- Holds the devices behind the chest of a robot's front cover, a curved ABS skin 3 mm thick that must show no screws here. 50 a year, indoors.
- Datum: the cover's outer face, to which all devices but the camera stand square; heights from the floor, angles from the middle, plus to the right as seen from the front.
- Camera, 0°, 1,083: looks level out of a round brow on the cover, whose flat face stands 7 proud of the curve; window 27.6 × 4 thick; board 24 behind the brow's face, screws 33 apart.
- Lamp, 0°, 1,030: lens 27.6 × 4; board 14 behind, screws 36 apart.
- Two range sensors, ±29°, 1,083: windows 37.6 × 4; boards 14 behind, screws 33 apart.
- Call button, 0°, 972: bezel 36, thread 22 with a nut behind.
- Intercom speaker, 28 across, at 12°, and microphone, 9.7, at −12°, both at 1,001, behind small holes in the cover.
- Windows lie just under flush. Boards are screwed from behind.

Seven devices sit close together on a double curve, each at its own angle. Separate brackets would each have to be aligned and glued. One printed PA12 piece fixes them all to each other, and needs no mould.

Its base is a 2 mm plate that follows the inside of the cover and is bonded there, so no screw shows. It is 124 mm wide below and 176 mm across the top.

Each window gets a short tube with a ledge 4.2 mm under the outer face. In the middle, a 4 mm window then lies 0.2 mm below flush. The camera's does so all round, as its brow is flat. The other three are flat discs in a curved skin, and at 4 mm their left and right edges would stand proud, by 0.3 mm at the lamp and 0.7 mm at the range sensors. The windows' designer is therefore asked to make these three 3 mm thick, not the brief's 4 mm; on the same ledges, their middles lie 1.2 mm below the skin, and their edges 0.7 and 0.3 mm. Ledges 1 mm deeper would suit 4 mm windows, but would bring those of the range sensors onto the sensors' barrels, which end 1 mm behind the ledge. The model below holds only the carrier, and no windows. Behind the ledge the tube runs back to the board, 24 mm for the camera and 14 mm for the others, and ends in two 6.5 mm pillars with pilot holes for 2.2 mm screws.

The call button sits in a 37 mm seat on a 2.5 mm web, which its nut clamps. Speaker and microphone are glued in from behind, in seats 0.2 mm over their size, against a web of the same thickness.

CAD program (FreeCAD, mm):

```python
"""Front carrier.

The origin is on the robot's upright axis at the floor, not on the cover's face. The front faces -y, z is up,
and angles run from the front toward +x.
"""

import math
import FreeCAD as App
import Part
from FreeCAD import Vector

SIDES = (1, -1)
PILOT = {2.2: 1.7, 2.9: 2.3, 3.5: 2.8}  # for thread-forming screws in nylon
WALL = 3
SEAM = 1
BODY_R, BODY_WIDEST_Z, BODY_ARC = 234, 665, 1700
WAIST_Z, WAIST_ARC = 520, 370
SHOULDER_Z, SHOULDER_ARC, BODY_TOP = 1101, 30, 1116
CAMERA_Z, LAMP_Z, LENS_D = 1083, 1030, 28
BROW_D, BROW_RISE, BROW_FLARE, BROW_L = 37, 7, 30, 24  # each camera looks level out of a raised brow
PORT_AZIMUTH, PORT_D = 29, 38
LEDGE_DEPTH = 4.2  # for a 4 mm window in the flat brow, and 3 mm ones in the curved skin
LEDGE_T = 2.5
CAMERA_DEPTH, CAMERA_HOLES, RANGER_DEPTH, LAMP_DEPTH = 24, 33, 14, 14
VOICE_AZIMUTH = 12
VOICE_Z = 1001
CALL_Z, CALL_D = 972, 36
BAR = 20  # outlines are drawn forward from this far ahead of the axis
LAMP_HOLES = 36


def pos(x, y, z):
    return App.Placement(Vector(x, y, z), App.Rotation())


def turn(axis, angle):
    return App.Placement(Vector(0, 0, 0), App.Rotation(axis, angle))


def rods(places, d, depth):
    """A cylinder that goes down from each place."""
    rod = Part.makeCylinder(d / 2, depth, Vector(0, 0, -depth))
    return [rod.transformed(place.toMatrix()) for place in places]


def sink(part, places, d, depth):
    """A flat-bottomed hole under each place."""
    return part.cut(rods(places, d, depth))


def boss(part, places, d, depth):
    return part.fuse(rods(places, d, depth)).removeSplitter()


def body_arc(z):
    """Centre (r, z) and radius of the arc that holds at this height."""
    centre = BODY_R - BODY_ARC
    if WAIST_Z <= z <= SHOULDER_Z:
        return centre, BODY_WIDEST_Z, BODY_ARC
    joint, radius = (WAIST_Z, WAIST_ARC) if z < WAIST_Z else (SHOULDER_Z, SHOULDER_ARC)
    lean = math.asin((joint - BODY_WIDEST_Z) / BODY_ARC)
    return centre + (BODY_ARC - radius) * math.cos(lean), BODY_WIDEST_Z + (BODY_ARC - radius) * math.sin(lean), radius


def body_radius(z, depth=0):
    r, level, radius = body_arc(z)
    return r + math.sqrt((radius - depth) ** 2 - (z - level) ** 2)


def body_lean(z):
    _, level, radius = body_arc(z)
    return math.degrees(math.asin((z - level) / radius))


def on_body(azimuth, z, depth=0):
    """A place at a depth under the skin, with its z outward and its y up."""
    return (turn(Vector(0, 0, 1), azimuth) * pos(0, -body_radius(z), z)
            * turn(Vector(1, 0, 0), 90 - body_lean(z)) * pos(0, 0, -depth))


def body(low, high, depth=0):
    """All that lies deeper than depth under the skin, between two heights."""
    levels = [low, *[z for z in (WAIST_Z, SHOULDER_Z) if low < z < high], high]
    edges = []
    for a, b in zip(levels, levels[1:]):
        points = [Vector(0, body_radius(z, depth), z) for z in (a, (a + b) / 2, b)]
        edges.append(Part.Arc(*points).toShape())
    edges += Part.makePolygon([
        Vector(0, body_radius(high, depth), high),
        Vector(0, 0, high),
        Vector(0, 0, low),
        Vector(0, body_radius(low, depth), low),
    ]).Edges
    return Part.Face(Part.Wire(edges)).revolve(Vector(0, 0, 0), Vector(0, 0, 1), 360)


CAMERA_AT = pos(0, -round(body_radius(CAMERA_Z)) - BROW_RISE, CAMERA_Z) * turn(Vector(1, 0, 0), 90)


def brow(depth=0):
    flare = math.radians(BROW_FLARE)
    face, root = [BROW_D / 2 + back * math.tan(flare) - depth / math.cos(flare) for back in (depth, BROW_L)]
    length = BROW_L - depth
    cone = Part.makeCone(root, face, length, Vector(0, 0, -length))
    rim = [e for e in cone.Edges if e.CenterOfMass.z > -0.01]
    cone = cone.makeFillet(WALL + 1 - depth, rim)
    return cone.transformed((CAMERA_AT * pos(0, 0, -depth)).toMatrix())


def chest(depth=0):
    """The body above the waist, with one camera's brow."""
    return body(WAIST_Z + SEAM / 2, BODY_TOP, depth).fuse(brow(depth))


def patch(width, low, high, corner=4):
    """A rounded outline drawn out through the front of the body."""
    block = Part.makeBox(width, BODY_R, high - low, Vector(-width / 2, -BAR - BODY_R, low))
    return block.makeFillet(corner, [e for e in block.Edges if e.BoundBox.YLength > 1])


def pod(part, place, glass, opening, depth, screws=0):
    """A tube behind a hole in a panel: a ledge for the glass, and two pillars for the board behind it."""
    part = boss(part, [place], glass + 3, depth)
    if screws:
        part = boss(part, [place * pos(s * screws / 2, 0, 0) for s in SIDES], 6.5, depth)
    part = sink(part, [place], glass, LEDGE_DEPTH)
    part = sink(part, [place], opening, depth)
    if screws:
        part = sink(part, [place * pos(s * screws / 2, 0, 7 - depth) for s in SIDES], PILOT[2.2], 7)
    return part


def camera_pods(part):
    part = pod(part, CAMERA_AT, LENS_D, 22, CAMERA_DEPTH, CAMERA_HOLES)
    return pod(part, on_body(0, LAMP_Z), LENS_D, 25, LAMP_DEPTH, LAMP_HOLES)


carrier = patch(124, CALL_Z - 24, CAMERA_Z).fuse(patch(176, CAMERA_Z - 24, CAMERA_Z + 16)).removeSplitter()
carrier = carrier.cut(body(CALL_Z - 25, CAMERA_Z + 17, WALL + 2))
carrier = camera_pods(carrier)
carrier = pod(carrier, on_body(0, CALL_Z), CALL_D + 1, 22.3, LEDGE_DEPTH + LEDGE_T)
for s, seat in zip(SIDES, (28.2, 9.9)):  # intercom speaker and microphone
    carrier = pod(carrier, on_body(s * PORT_AZIMUTH, CAMERA_Z), PORT_D, 24, RANGER_DEPTH, CAMERA_HOLES)
    carrier = pod(carrier, on_body(s * VOICE_AZIMUTH, VOICE_Z), 31, seat - 3, 12)
    carrier = sink(carrier, [on_body(s * VOICE_AZIMUTH, VOICE_Z, LEDGE_DEPTH + LEDGE_T)], seat, 12)

result = carrier.common(chest(WALL)).removeSplitter()
Part.show(result)
```
